Design the hand-turned latch that keeps a full tank in a spraying drone when it is jolted.

It turns under a side rail on a 5 mm shoulder screw, which is the datum: x outboard, y rearward. It bears upward on a flat ring 24 mm across. The tank has a slot whose mouth is at x −14.3 and whose floor is at x −26.8. The slot runs from y −12 to y 22, and from 2 mm above the ring's face to 4 mm below it.

Shut, the latch must reach into the slot; after a quarter turn it must leave the tank free to rise. Two 6 mm studs at (10.6, ±23.3) limit the swing. The rail's outer side is at x 17.6, and fingers reach the latch from there. The tank pushes up with 410 N at worst. Spray and wash water reach it. 3,000 a year; the left and right rails are mirror images.

The load is a plain upward push on a short cantilever, so a flat piece will do. I cut it by laser from 3 mm aluminium 6061-T6 and anodise it. Being flat, it can be turned over to serve either rail.

The tongue is 20 mm wide and reaches 24 mm, which puts 9.7 mm of it in the slot and keeps 2.8 mm from the floor. At worst the load sits at the tip, 12 mm beyond the ring's edge: 410 x 12 / 30 = 164 MPa, against a yield of 276.

The lever is 12 mm wide and stands 135° from the tongue. It therefore lies against one stud when shut and against the other after 90°. At 38 mm long it sticks out 11 mm past the rail's side, enough for a finger. Turned open, the tongue's edge is at x −10, clear of the slot. Two 3 mm fillets ease the corners between tongue and lever.

CAD program (build123d, mm):

```python
"""Tank latch. Drawn shut, with its tongue toward -x. A quarter turn of the lever lays the tongue under the rail, and the tank lifts out."""

import math
from build123d import *

def polar(radius, degrees):
    return radius * math.cos(math.radians(degrees)), radius * math.sin(math.radians(degrees))


LATCH_SWING = 90
LATCH_T, LATCH_W, LATCH_REACH, LEVER_W, LEVER_LENGTH = 3, 20, 24, 12, 38  # its tongue and its lever
LATCH_HOLE = 5.3
UP = (0, 0, 1)


def latch_outline():
    with BuildSketch() as outline:
        with Locations(((LATCH_W / 2 - LATCH_REACH) / 2, 0)):
            SlotCenterToCenter(LATCH_REACH - LATCH_W / 2, LATCH_W)
        with Locations(polar((LEVER_LENGTH - LEVER_W / 2) / 2, LATCH_SWING / 2)):
            SlotCenterToCenter(LEVER_LENGTH - LEVER_W / 2, LEVER_W, rotation=LATCH_SWING / 2)
        fillet(outline.vertices().sort_by_distance(polar(LATCH_W / 2, LATCH_SWING / 2))[:2], LATCH_T)
    return outline.sketch.face()


with BuildPart() as latch:
    extrude(latch_outline(), LATCH_T, dir=UP)
    Hole(LATCH_HOLE / 2)

result = latch.part
```
